A carbon brush must be pressed on a commutator of 4 mm radius with 1 to 2.5 N when new, and fed with 9 A, by this part; there are two in each motor, 2,000,000 a year. The brush is 4 mm long, so its back starts 8 mm from the axis, and it has a shank 2.5 mm wide, 3 mm high and 1 mm long; the part hangs on a flat terminal 4.8 mm wide whose inner face stands 13 mm from the axis, parallel to the brush's line, with a 1.5 mm rivet level with the brush's centre. The room is a warm plastic cover of 15.3 mm inner radius and 8.5 mm depth, and at assembly the brush is lifted 1 mm further.

Spring, brush holder and conductor can be one strip, so I stamp and bend phosphor bronze, 0.2 x 7.5 mm. The strip leaves the terminal, turns a knee of 2.4 mm inner radius and runs behind the brush.

It is bent 22° further than it sits, which is 4.7 mm at the brush. This gives about 1.8 N. The lever from brush to terminal is 12.9 mm, so the stress is 1.8 x 12.9 / 0.05 = 464 MPa. Lifted 1 mm further at assembly, the leaf sees 464 x 5.7 / 4.7 = 563 MPa, which needs spring temper with a yield strength of at least 600 MPa.

The force falls as the carbon wears: 1.8 x 2.7 / 4.7 = 1.0 N after 2 mm. A longer leaf would fall off more slowly, but the cover leaves little room. Beryllium copper would hold its force better when warm, at a higher price.

An H-shaped hole forms two jaws, which bite 0.1 mm into each side of the shank, so the brush needs no solder or clip.

CAD program (FreeCAD, mm):

```python
"""Brush leaf, drawn as it sits on a new brush, without the extra 22 degrees of bend. z is the motor's axis, counted from the motor's front face."""

import math

import FreeCAD as App
import Part
from FreeCAD import Vector

CAN_R = 17.9
TRACK_R = 4
SPIGOT_Z = 39.5
TAB_W = 4.8
TAB_X = 13
RIVET_D = 1.5
LEAF_T, LEAF_W, LEAF_BEND_R, LEAF_TIP_X = 0.2, 7.5, 2.4, -4
BRUSH_L = 4
SHANK_SIZE = (2.5, 3)
JAW_L, JAW_BITE, JAW_SLIT, SHANK_PLAY = 0.9, 0.1, 0.4, 0.1  # two jaws of the leaf grip the shank
BRUSH_Z = SPIGOT_Z + LEAF_W / 2
BRUSH_BACK = TRACK_R + BRUSH_L


def bent_strip():
    """The leaf without its holes: root, knee, tip."""
    y = -BRUSH_BACK - LEAF_T
    outer_r = LEAF_BEND_R + LEAF_T
    bend = Vector(TAB_X - outer_r, y + outer_r, SPIGOT_Z)
    mid = Vector(math.sqrt(0.5), -math.sqrt(0.5), 0)

    root_out = Vector(TAB_X, TAB_W / 2, SPIGOT_Z)
    knee_out_1 = bend + Vector(outer_r, 0, 0)
    knee_out_2 = bend + Vector(0, -outer_r, 0)
    tip_out = Vector(LEAF_TIP_X, y, SPIGOT_Z)
    tip_in = Vector(LEAF_TIP_X, y + LEAF_T, SPIGOT_Z)
    knee_in_2 = bend + Vector(0, -LEAF_BEND_R, 0)
    knee_in_1 = bend + Vector(LEAF_BEND_R, 0, 0)
    root_in = Vector(TAB_X - LEAF_T, TAB_W / 2, SPIGOT_Z)

    wire = Part.Wire([
        Part.LineSegment(root_out, knee_out_1).toShape(),
        Part.Arc(knee_out_1, bend + mid * outer_r, knee_out_2).toShape(),
        Part.LineSegment(knee_out_2, tip_out).toShape(),
        Part.LineSegment(tip_out, tip_in).toShape(),
        Part.LineSegment(tip_in, knee_in_2).toShape(),
        Part.Arc(knee_in_2, bend + mid * LEAF_BEND_R, knee_in_1).toShape(),
        Part.LineSegment(knee_in_1, root_in).toShape(),
        Part.LineSegment(root_in, root_out).toShape(),
    ])
    return Part.Face(wire).extrude(Vector(0, 0, LEAF_W))


def brush_seat():
    """The H-shaped hole that the brush's shank is pushed through, between two jaws."""
    w, h = SHANK_SIZE[0] - 2 * JAW_BITE, SHANK_SIZE[1] + SHANK_PLAY
    slit_l = w + 2 * JAW_L
    shank = Part.makeBox(w, CAN_R, h, Vector(-w / 2, -CAN_R, BRUSH_Z - h / 2))
    slits = [
        Part.makeBox(slit_l, CAN_R, JAW_SLIT, Vector(-slit_l / 2, -CAN_R, z))
        for z in (BRUSH_Z - h / 2, BRUSH_Z + h / 2 - JAW_SLIT)
    ]
    return shank.multiFuse(slits).removeSplitter()


rivet_hole = Part.makeCylinder(RIVET_D / 2, CAN_R, Vector(0, 0, BRUSH_Z), Vector(1, 0, 0))

result = bent_strip().cut(rivet_hole).cut(brush_seat()).removeSplitter()
Part.show(result)
```
